The outer shell of a snake robot's camera head screws onto an adapter and carries a face plate in front. From the adapter's shoulder, 50.8 mm across, a 46.9 mm land with an O-ring runs to 3.8 mm, followed by an M45 × 1 thread from 5.6 to 10.5 mm. The face plate is 40.4 mm across and 4 mm thick, has its own O-ring round its edge, and is held by two M2.5 screws 16.2 mm either side of centre that reach 3.5 mm behind it. A 37.2 mm lamp board, notched round the screws to 3.7 mm radius with 1 mm rounds at the notches' outer corners, and a camera hang behind the plate and must come out with it. The head takes 100 N knocks on its front edge, works in rain and mud, and must slip past edges in a 60 mm pipe. Six are built a year.

At six a year the barrel is turned from 6061-T6; the inner opening and its two threads are milled. The knock acts about 28 mm from the shoulder, so the thread sees only 2.8 N m, and the softer alloy is enough.

The rear has a 47 mm seal bore, 4 mm deep, then the thread from 5 to 11.5 mm with a relief behind it. The O-ring thus meets a smooth bore.

In front, a 40.5 mm seat is 4.6 mm deep, so the plate lies 0.6 mm behind the rim, which takes the knocks. A 3.9 mm bulkhead gives the screws their thread. Its 38 mm opening passes the lamp board between two lugs of 3.2 mm radius.

The nose tapers from 50.8 to 44 mm over 8.5 mm, with a blended shoulder, to ride over edges. Five shallow grooves ring the outside; the thinnest wall under them is 1.1 mm.

CAD program (CadQuery, mm):

```python
"""Camera barrel. z = 0 is the front rim, and the adapter's shoulder lies at z = -29.5."""

import math

import cadquery as cq


def both_sides(x, y):
    return [(x, y), (x, -y)]


BODY_R = 25.4
FAR = 40
LEAD_IN = 0.3
POCKET_R = 2
FACE_X = 69.5
ADAPTER_END = 40
HEAD_SEAL_BORE = 47
HEAD_THREAD = 45
BARREL_LENGTH, BARREL_NOSE_R, BARREL_TAPER, BARREL_ROOM_D, BULKHEAD = FACE_X - ADAPTER_END, 22, 8.5, 42, 8.5
BARREL_SEAL_END, BARREL_THREAD_END, BARREL_RELIEF, BARREL_BLEND = 4, 11.5, (45.4, 2), 15
RIB_GROOVES, RIB_GROOVE = [4.5 + 2.6 * k for k in range(5)], (1.2, 0.8)
FACE_T = 4
FACE_SINK = 0.6
FACE_SEAT_D = 40.5
FACE_OPENING = 38
FACE_SEAT = FACE_SINK + FACE_T
FACE_SCREWS = both_sides(0, 16.2)
FACE_LUG_R = 3.2


def barrel_z(from_rear):
    return from_rear - BARREL_LENGTH


def opening_outline(plane):
    """The opening in the barrel's bulkhead, between the two lugs for the face plate."""
    r = FACE_OPENING / 2
    lug_y = FACE_SCREWS[0][1]
    # centre of the cutter where it touches both the opening's round and a lug
    reach, clear = r - POCKET_R, FACE_LUG_R + POCKET_R
    cy = (reach**2 - clear**2 + lug_y**2) / (2 * lug_y)
    cx = math.sqrt(reach**2 - cy**2)
    # ends of the corner's arc, on the round and on the lug
    rx, ry = cx * r / reach, cy * r / reach
    lx, ly = cx * FACE_LUG_R / clear, lug_y + (cy - lug_y) * FACE_LUG_R / clear
    tip = lug_y - FACE_LUG_R
    return (
        plane.moveTo(rx, -ry)
        .threePointArc((r, 0), (rx, ry))
        .tangentArcPoint((lx, ly), relative=False)
        .threePointArc((0, tip), (-lx, ly))
        .tangentArcPoint((-rx, ry), relative=False)
        .threePointArc((-r, 0), (-rx, -ry))
        .tangentArcPoint((-lx, -ly), relative=False)
        .threePointArc((0, -tip), (lx, -ly))
        .tangentArcPoint((rx, -ry), relative=False)
        .close()
    )


BARREL_OUTSIDE = [(BARREL_NOSE_R, 0), (BODY_R, -BARREL_TAPER), (BODY_R, -BARREL_LENGTH)]
BARREL_INSIDE = [
    (HEAD_SEAL_BORE / 2 + LEAD_IN, -BARREL_LENGTH),
    (HEAD_SEAL_BORE / 2, barrel_z(2 * LEAD_IN)),
    (HEAD_SEAL_BORE / 2, barrel_z(BARREL_SEAL_END)),
    (HEAD_THREAD / 2, barrel_z(BARREL_SEAL_END + 1)),
    (HEAD_THREAD / 2, barrel_z(BARREL_THREAD_END)),
    (BARREL_RELIEF[0] / 2, barrel_z(BARREL_THREAD_END)),
    (BARREL_RELIEF[0] / 2, barrel_z(BARREL_THREAD_END + BARREL_RELIEF[1])),
    (BARREL_ROOM_D / 2, barrel_z(BARREL_THREAD_END + BARREL_RELIEF[1])),
    (BARREL_ROOM_D / 2, -BULKHEAD),
]
FACE_POCKET = [
    (0, -BULKHEAD),
    (0, -FACE_SEAT),
    (FACE_SEAT_D / 2, -FACE_SEAT),
    (FACE_SEAT_D / 2, -LEAD_IN),
    (FACE_SEAT_D / 2 + LEAD_IN, 0),
]


def is_shoulder(edge):
    """Where the barrel's round meets its taper."""
    return abs(edge.Center().z + BARREL_TAPER) < 1e-4 and edge.radius() > BARREL_NOSE_R


part = (
    cq.Workplane("XZ")
    .polyline([*BARREL_OUTSIDE, *BARREL_INSIDE, *FACE_POCKET])
    .close()
    .revolve(360, (0, 0, 0), (0, 1, 0))
    .edges("%CIRCLE")
    .filter(is_shoulder)
    .fillet(BARREL_BLEND)
)

for at in RIB_GROOVES:
    groove = (
        cq.Workplane("XY", origin=(0, 0, barrel_z(at - RIB_GROOVE[0] / 2)))
        .circle(FAR)
        .circle(BODY_R - RIB_GROOVE[1])
        .extrude(RIB_GROOVE[0])
    )
    part = part.cut(groove)

bulkhead = cq.Workplane("XY", origin=(0, 0, -BULKHEAD))
part = part.cut(opening_outline(bulkhead).extrude(BULKHEAD - FACE_SEAT))

screw_holes = (
    cq.Workplane("XY", origin=(0, 0, -BULKHEAD))
    .pushPoints(FACE_SCREWS)
    .circle(2.5 / 2)
    .extrude(BULKHEAD - FACE_SEAT)
)
part = part.cut(screw_holes)

result = part
```
